A surgical robot's vertical slide needs a column to stand on. The slide is a steel rail 60 mm wide and 330 mm long, bolted to the column's front face. Measured from the rail's lower end and centreline, M4 screws come through it from the front at 42, 87, 132 and 177 mm up, 15 mm to each side. The same face bolts to the edge of a moving table below: M5 threads 54.5 and 76.5 mm down and 4 mm dowels 65.5 mm down, all 18 mm to each side. The rail and what it carries weigh about 6.6 kg, and the robot's tilt drive adds to the overhang for up to 20 N m of forward bending. The column rides on two slides, so weight counts. Indoors and dry; four a year.

Stiffness and low weight decide this one. A flat 8 mm plate 60 mm wide has a second moment of only 2,560 mm⁴. Adding two 5 mm walls to make a channel 44 mm deep raises it to about 141,000, so I mill a channel from 6061.

The front stays one flat plane, so rail and table are aligned by the same face. The 8 mm web gives the M4 screws nearly two diameters of thread. The M5 heads fit between the walls, and dowels fix the position at the foot.

A 16 mm window between the two columns of rail screws and a 74 × 14 mm slot in each wall take out weight. Where both cut the section, 20 N m gives 20,000 × 32.5 / 86,000 = 7.6 MPa. The walls taper from 44 to 14 mm deep over the top 95 mm, also for weight. Each wall has a 4 mm hole near the foot.

The model, in build123d:

```python
"""Upright."""

import math
from build123d import *

METRIC = {1.6: (0.35, 1.8, 3.5, 3, 1.6, 1.5), 2: (0.4, 2.4, 4.3, 3.8, 2, 1.5), 2.5: (0.45, 2.9, 5, 4.5, 2.5, 2), 3: (0.5, 3.4, 6, 5.5, 3, 2.5),
          4: (0.7, 4.5, 8, 7, 4, 3), 5: (0.8, 5.5, 9.5, 8.5, 5, 4), 6: (1, 6.6, 11, 10, 6, 5)}
DRILL_POINT = 140
LEAD_IN = 0.3
FIT = 0.02  # a dowel's hole is this much under where it is pressed in, and over where it locates
LEFT = (-1, 0, 0)
RIGHT = (1, 0, 0)
BACK = (0, 1, 0)


def corners(a, b, about=(0, 0)):
    return [(about[0] + i * a, about[1] + j * b) for i in (-1, 1) for j in (-1, 1)]


BASE_T = 10
STAGE_H = 50
Z_AXIS = (-89, 81, 162)
Z_RAIL_W = 60
Z_HOLE_X, Z_RAIL_HOLES, Z_BOLTED = 15, range(42, 313, 45), 4
UPRIGHT_D, UPRIGHT_Z, UPRIGHT_WEB, UPRIGHT_WALL = 44, (-84, 195), 8, 5
UPRIGHT_TAPER, UPRIGHT_SLOT = (100, 14), (30, 16, 74, 14)  # where the walls start to narrow, and to what; the slot's depth from the face, height, length and width
UPRIGHT_WINDOW = (95, 170, 16)  # height, length, width
UPRIGHT_HOLE = (38, -42, 4)  # in each wall: depth from the face, height, diameter
UPRIGHT_BOLTS, UPRIGHT_DOWELS = corners(18, 11, (0, 36.5)), [(-18, 36.5), (18, 36.5)]  # heights over stage_z, which lies 102 below the rail's lower end


def block(xs, ys, zs, mode=Mode.ADD):
    with Locations((min(xs), min(ys), min(zs))):
        Box(*(abs(b - a) for a, b in (xs, ys, zs)), align=Align.MIN, mode=mode)


def both(half):
    return -half, half


def sink(spots, way, *profile):
    """Cuts a round hole at each spot. The profile is (diameter, depth) from the mouth inward."""
    tool = Solid.revolve(Face(Wire.make_polygon([(0, 0, 0), *((d / 2, 0, depth) for d, depth in profile)] + [(0, 0, profile[-1][1])] * (profile[-1][0] > 0))), 360, Axis.Z)
    add([Plane(origin=spot, z_dir=way).location * tool for spot in spots], mode=Mode.SUBTRACT)


def point_of(d, angle=DRILL_POINT):
    return d / 2 / math.tan(math.radians(angle / 2))


def drill(spots, way, d, depth):
    sink(spots, way, (d, 0), (d, depth))


def clear(spots, way, m, depth, counterbore=0):
    """Clearance holes for screws of size m, counterbored so deep."""
    hole, wide = METRIC[m][1:3]
    sink(spots, way, *([(wide, 0), (wide, counterbore), (hole, counterbore)] if counterbore else [(hole, 0)]), (hole, depth))


def tap(spots, way, m, depth, through=False):
    pitch = METRIC[m][0]
    core, drilled = m - pitch, depth + 3 * pitch
    sink(spots, way, (m, 0), (m, depth), *([] if through else [(core, depth), (core, drilled), (0, drilled + point_of(core))]))


def ream(spots, way, d, depth, through=False, point=DRILL_POINT):
    """A dowel or pin hole with its lead-in."""
    core, drilled = d - 0.2, depth + 0.6
    sink(spots, way, (d + 2 * LEAD_IN, 0), (d, LEAD_IN), (d, depth), *([] if through else [(core, depth), (core, drilled), (0, drilled + point_of(core, point))]))


def outline(points):
    """A face with these corners, whichever way round they run."""
    area = sum(a[0] * b[1] - b[0] * a[1] for a, b in zip(points, points[1:] + points[:1]))
    return Face(Wire.make_polygon(points if area > 0 else points[::-1]))


(low, high), (knee, top) = UPRIGHT_Z, UPRIGHT_TAPER
stage_z = BASE_T + STAGE_H - Z_AXIS[2]
with BuildPart() as p:
    with BuildSketch(Plane.YZ):
        add(outline([(0, low), (UPRIGHT_D, low), (UPRIGHT_D, knee), (top, high), (0, high)]))
        with Locations(UPRIGHT_SLOT[:2]):
            SlotOverall(*UPRIGHT_SLOT[2:], rotation=90, mode=Mode.SUBTRACT)
    extrude(amount=Z_RAIL_W / 2, both=True)
    block(both(Z_RAIL_W / 2 - UPRIGHT_WALL), (UPRIGHT_WEB, UPRIGHT_D), UPRIGHT_Z, Mode.SUBTRACT)
    with BuildSketch(Plane.XZ):
        with Locations((0, UPRIGHT_WINDOW[0])):
            SlotOverall(*UPRIGHT_WINDOW[1:], rotation=90)
    extrude(amount=-UPRIGHT_WEB, mode=Mode.SUBTRACT)
    tap([(x, 0, z) for z in Z_RAIL_HOLES[:Z_BOLTED] for x in both(Z_HOLE_X)], BACK, 4, UPRIGHT_WEB, through=True)
    clear([(x, 0, stage_z + z) for x, z in UPRIGHT_BOLTS], BACK, 5, UPRIGHT_WEB)
    ream([(x, 0, stage_z + z) for x, z in UPRIGHT_DOWELS], BACK, 4 + FIT, UPRIGHT_WEB, through=True)
    for x, way in zip(both(Z_RAIL_W / 2), (RIGHT, LEFT)):
        drill([(x, *UPRIGHT_HOLE[:2])], way, UPRIGHT_HOLE[2], UPRIGHT_WALL)

result = p.part
```
